We need the bar that ties the two side plates of a lift carriage together and passes the belt's pull into them. The plates' inner faces are 226.6 mm apart; take the middle between them as datum. Two vertical M16 rods slide through the bar, 22 mm either side of the datum, in a plane 3.1 mm behind the bar's centre line. Springs of 32 mm outside diameter seat on the bar round the rods. A control cable passes vertically at the datum, and its M8 adjuster screws into the bar. The rods together pull up to 9 kN vertically. Indoors. 48 a year.

The bar is a short beam with two loads near its middle, so I take square tube, 50.8 x 4.76 mm in S235, sawn to 226.6 mm and welded between the plates.

The springs decide the width. With the rods 3.1 mm off centre, a spring's edge lies 19.1 mm from the centre line. A 50.8 mm tube with 6 mm corners, as drawn, is flat out to 19.4 mm, but cold-formed tube of this wall comes with corners of 7.6 to 11.4 mm and is flat only out to 17.8 to 14 mm. The spring then overhangs the flat by 1.3 to 5.1 mm, so an M16 washer, 30 mm across and 3 mm thick, must go under each spring.

Each rod brings 4.5 kN at 91.3 mm from a plate, which makes 411 Nm even if the welds give no fixity. With the rod holes taken out of both walls, that is about 50 MPa, or 57 MPa with the roundest of those corners.

The rod holes are 16.5 mm through both walls, so the rods slide without tipping far. The 8 mm hole between them takes the adjuster and lets the cable through.

CAD program (build123d, mm):

```python
"""Cross bar. Two M16 rods slide through it, with the control cable between them. Its length lies along Z with the datum at z = 0; Y is vertical, and -X is behind."""

from build123d import *

T13 = 12.7
T25 = 25.4


def pair(dx, dy, x=0, y=0):
    """Two points, dx and dy apart, about (x, y)."""
    return [(x - dx / 2, y - dy / 2), (x + dx / 2, y + dy / 2)]


BELT_AXIS_X = 100
PULLEY_D = 155
BELT_T = 5
BELT_X = BELT_AXIS_X + PULLEY_D / 2
SIDE_Y = 113.3
BAR = 50.8
BAR_BOX = (BAR, BAR, 4.763, 6)
LUG_X = BELT_X + BELT_T + T13
BAR_X = 211
STUD_X = LUG_X + T25 / 2
STUDS = pair(0, 44)
X, Y, Z = Vector(1, 0, 0), Vector(0, 1, 0), Vector(0, 0, 1)
DOWN = (Align.CENTER, Align.CENTER, Align.MAX)


def at(origin=(0, 0, 0), x=X, z=Z):
    """The place whose X and Z axes point along x and z."""
    return Plane(origin, x_dir=x, z_dir=z).location


def drill(d, depth, face, points=((0, 0),)):
    """Holes into the open part, from a face whose Z points out of it."""
    with Locations(*[face * Pos(x, y) for x, y in points]):
        Cylinder(d / 2, depth, align=DOWN, mode=Mode.SUBTRACT)


def box_section(w, h, wall, r):
    with BuildSketch() as section:
        RectangleRounded(w, h, r)
        RectangleRounded(w - 2 * wall, h - 2 * wall, r - wall, mode=Mode.SUBTRACT)
    return section.sketch


with BuildPart() as tube:
    extrude(box_section(*BAR_BOX), SIDE_Y, both=True)
    face = at((STUD_X - BAR_X, BAR / 2, 0), X, Y)
    drill(16.5, BAR, face, STUDS)
    drill(8, BAR, face)

result = tube.part
```
